- Encloses a servo motor that stands out from a mounting plate. The motor is 40 mm square and reaches 104 mm behind the plate.
- Datum: the motor's axis and the plate's rear face.
- Plate: 4.5 mm holes at (±32, ±32) mm, for M4 screws that reach 8 mm past the plate.
- At the other end a plastic cap, 77 mm square with 4 mm corner radii, takes over 90 mm behind the plate. It is held by M4 screws at two opposite corners, also at 32 mm each way.
- Users connect an M4 earth lug near the cap, on the side towards the drive or on top, depending on where the leads leave.
- The machine's base lies 40 mm below the axis; the drive housing begins 45 mm to one side.
- The case carries only itself and the cap.
- Make 1,000 a year.

The cap asks for a square outline, and plate and cap both take their screws in its corners. That is one constant section, so I extrude it in 6063, saw it to 90 mm, face and tap the ends, and anodise it with the earthing joints masked.

The outline is 77 mm square with 4 mm corners, to match the cap. Walls are 2 mm. Each corner has a boss with a slit screw port, drawn at the 3.3 mm tapping size, so no hole has to be drilled before tapping. All four ports are threaded M4 at the plate's end and two at the cap's, 11.5 mm deep.

A 2 mm wall is too thin for an earth screw. The section therefore has a pad in the middle of each side, 8 mm wide and 4 mm thick in all. Two pads are tapped M4, 9.5 mm from the cap: one towards the drive and one on top. Shallow V lines run along the outside.

The model, in CadQuery:

```python
"""Motor case. z = 0 is the end under the cap; +x faces the drive housing and +y is up."""

import math
import cadquery as cq

TAP_DRILL = {3: 2.5, 4: 3.3, 5: 4.2}
LEAD_IN = 0.5
CASE_W, CASE_R, CASE_L, CASE_WALL = 77, 4, 90, 2
CASE_LINE, CASE_LINE_W, CASE_HOLE = 24.5, 1, 9.5
CASE_PORTS, CASE_BOSS_D, CASE_PORT_SLIT, CASE_THREAD, CASE_PAD = 64, 8.5, 1.7, 11.5, (8, 4)
SIDES = (-1, 1)


def corners(across, along):
    return [(i * across / 2, j * along / 2) for i in SIDES for j in SIDES]


CAP_SCREWS = [(-CASE_PORTS / 2, CASE_PORTS / 2), (CASE_PORTS / 2, -CASE_PORTS / 2)]


def case_room():
    side, port = CASE_W / 2, CASE_PORTS / 2
    boss = 2 * (side - port) + CASE_BOSS_D
    bosses = (
        cq.Workplane("XY")
        .rarray(CASE_W, CASE_W, 2, 2)
        .rect(boss, boss)
        .extrude(CASE_L)
        .edges("|Z")
        .fillet(CASE_BOSS_D / 2)
    )
    pads = (
        cq.Workplane("XY")
        .polarArray(side, 0, 360, 4)
        .rect(2 * CASE_PAD[1], CASE_PAD[0])
        .extrude(CASE_L)
        .edges("|Z")
        .fillet(1)
    )
    ports = (
        cq.Workplane("XY")
        .rarray(CASE_PORTS, CASE_PORTS, 2, 2)
        .circle(TAP_DRILL[4] / 2)
        .extrude(CASE_L)
    )
    room = (
        cq.Workplane("XY")
        .rect(CASE_W - 2 * CASE_WALL, CASE_W - 2 * CASE_WALL)
        .extrude(CASE_L)
        .cut(bosses)
        .cut(pads)
        .union(ports)
    )
    for turn in (45, -45):
        slit = (
            cq.Workplane("XY")
            .rect(CASE_PORTS * math.sqrt(2), CASE_PORT_SLIT)
            .extrude(CASE_L)
            .rotate((0, 0, 0), (0, 0, 1), turn)
        )
        room = room.union(slit)
    return room


lines = (
    cq.Workplane("XY")
    .pushPoints(corners(CASE_W, 2 * CASE_LINE) + corners(2 * CASE_LINE, CASE_W))
    .polygon(4, CASE_LINE_W)
    .extrude(CASE_L)
)
top_threads = (
    cq.Workplane("XY", origin=(0, 0, CASE_L - CASE_THREAD))
    .pushPoints(corners(CASE_PORTS, CASE_PORTS))
    .circle(4 / 2)
    .extrude(CASE_THREAD)
)
cap_threads = cq.Workplane("XY").pushPoints(CAP_SCREWS).circle(4 / 2).extrude(CASE_THREAD)

case = (
    cq.Workplane("XY")
    .rect(CASE_W, CASE_W)
    .extrude(CASE_L)
    .edges("|Z")
    .fillet(CASE_R)
    .cut(lines)
    .cut(case_room())
    .cut(top_threads)
    .cut(cap_threads)
)

# earth points
case = (
    case.faces(">X")
    .workplane(origin=(CASE_W / 2, 0, CASE_HOLE))
    .cskHole(4, 4 + 2 * LEAD_IN, 90, depth=CASE_PAD[1])
    .faces(">Y")
    .workplane(origin=(0, CASE_W / 2, CASE_HOLE))
    .cskHole(4, 4 + 2 * LEAD_IN, 90, depth=CASE_PAD[1])
)

result = case
```
